A sprung drive unit slides up and down on two upright rods; 240 are needed a year. The datum is the rod's seat on a steel ledge, 14 mm thick there, with a 14 mm hole that allows sideways adjustment. The unit's ball bushing, 20 mm in bore and 118 mm long, has its lower end 18 mm above the seat at rest and travels 10 mm down and 22 mm up, where it must stop. At the top the rod holds a spring cup with a 12.25 mm hole and an 8 mm floor, which is the upper stop. The spring must be drawn down by 31 mm in assembly, and pushes the cup up with as much as 630 N. The wheels pull sideways with 320 N per rod, acting 69 mm below the seat.

Balls run directly on the shank, so it needs a hard skin: 16MnCr5, turned, case hardened, ground and hard chromed to fit the bushing. Both threaded ends must be masked from the carbon and the chrome, as a case-hardened thread is brittle and can snap under its nut's pull. Bending in the shank is mild. At the bushing's lower end it is 320 N × 87 mm = 28 N m, or about 35 MPa in 20 mm.

The lengths follow from the travel. A collar 28 mm across and 8 mm high stops the bushing 10 mm below rest. The shank ends 158 mm above the seat, where the cup rests on its shoulder and stops the bushing 22 mm above rest.

Both ends are threaded M12. The lower one clamps the collar on the ledge, and can shift in its hole until both rods line up with the unit. Flats of 24 mm on the collar hold the rod while the nut is tightened. The upper thread stands 37 mm above the cup's floor, so the nut catches while the spring is still free and then draws it down, without a clamp.

CAD program (FreeCAD, mm):

```python
"""Guide rod."""

import FreeCAD as App
import Part
from FreeCAD import Vector

BEAM_Z = 165
ROD_D = 20
ROD_PLAY = 0.03
ROD_STUD = 12
COLLAR_D = 28
COLLAR_FLATS = 24
BUSH_L = 118
BUSH_PILOT = 40
ROD_LEDGE = (40, 15)
ROD_Z = 69
ROD_SEAT = (32, 1)
FLOAT, BUMP = 10, 22
SEAT_FLOOR = 8


def revolved(points):
    """A closed profile in the XZ plane, turned about Z."""
    face = Part.Face(Part.makePolygon(points + points[:1]))
    return face.revolve(Vector(0, 0, 0), Vector(0, 0, 1), 360)


def turned(outside, edge=0.5):
    """A turned piece from steps (diameter, from, to), its outer edges chamfered."""
    corners = [Vector(d / 2, 0, z) for d, *ends in outside for z in ends]
    corners += [Vector(0, 0, outside[-1][2]), Vector(0, 0, outside[0][1])]
    points = []
    for a, b, c in zip(corners[-1:] + corners, corners, corners[1:] + corners[:1]):
        if b.x and (b - a).cross(c - b).y < 0 and min((b - a).Length, (c - b).Length) > 2.2 * edge:
            points += [b + (a - b).normalize() * edge, b + (c - b).normalize() * edge]
        else:
            points.append(b)
    return revolved(points)


def groove(root, z0, z1):
    r0, r1 = root / 2, root / 2 + 10
    return revolved([Vector(r0, 0, z0), Vector(r1, 0, z0), Vector(r1, 0, z1), Vector(r0, 0, z1)])


ROD_COLLAR, ROD_SHOULDER = BEAM_Z + BUSH_PILOT - BUSH_L - FLOAT - ROD_Z, BEAM_Z + BUSH_PILOT + BUMP - ROD_Z
ROD_GRIP, ROD_RELIEF = ROD_LEDGE[1] - ROD_SEAT[1], 3
ROD_ENDS = (-ROD_GRIP - 21, ROD_SHOULDER + 45)


def make_guide_rod():
    """Its collar is the lower stop and has flats for a spanner; M12 at both ends. With its chrome the shank is 20 g6."""
    rod = turned([
        (ROD_STUD, ROD_ENDS[0], 0),
        (COLLAR_D, 0, ROD_COLLAR),
        (ROD_D - ROD_PLAY, ROD_COLLAR, ROD_SHOULDER),
        (ROD_STUD, ROD_SHOULDER, ROD_ENDS[1]),
    ], edge=0.8)
    for root, z in ((9.6, 1 - ROD_GRIP), (ROD_D - 0.6, ROD_COLLAR), (9.6, ROD_SHOULDER + SEAT_FLOOR - ROD_RELIEF - 1)):
        rod = rod.cut(groove(root, z, z + ROD_RELIEF))
    flats = Part.makeBox(2 * COLLAR_D, COLLAR_FLATS, 4 * ROD_ENDS[1],
                         Vector(-COLLAR_D, -COLLAR_FLATS / 2, -2 * ROD_ENDS[1]))
    return rod.common(flats).removeSplitter()


result = make_guide_rod()
Part.show(result)
```
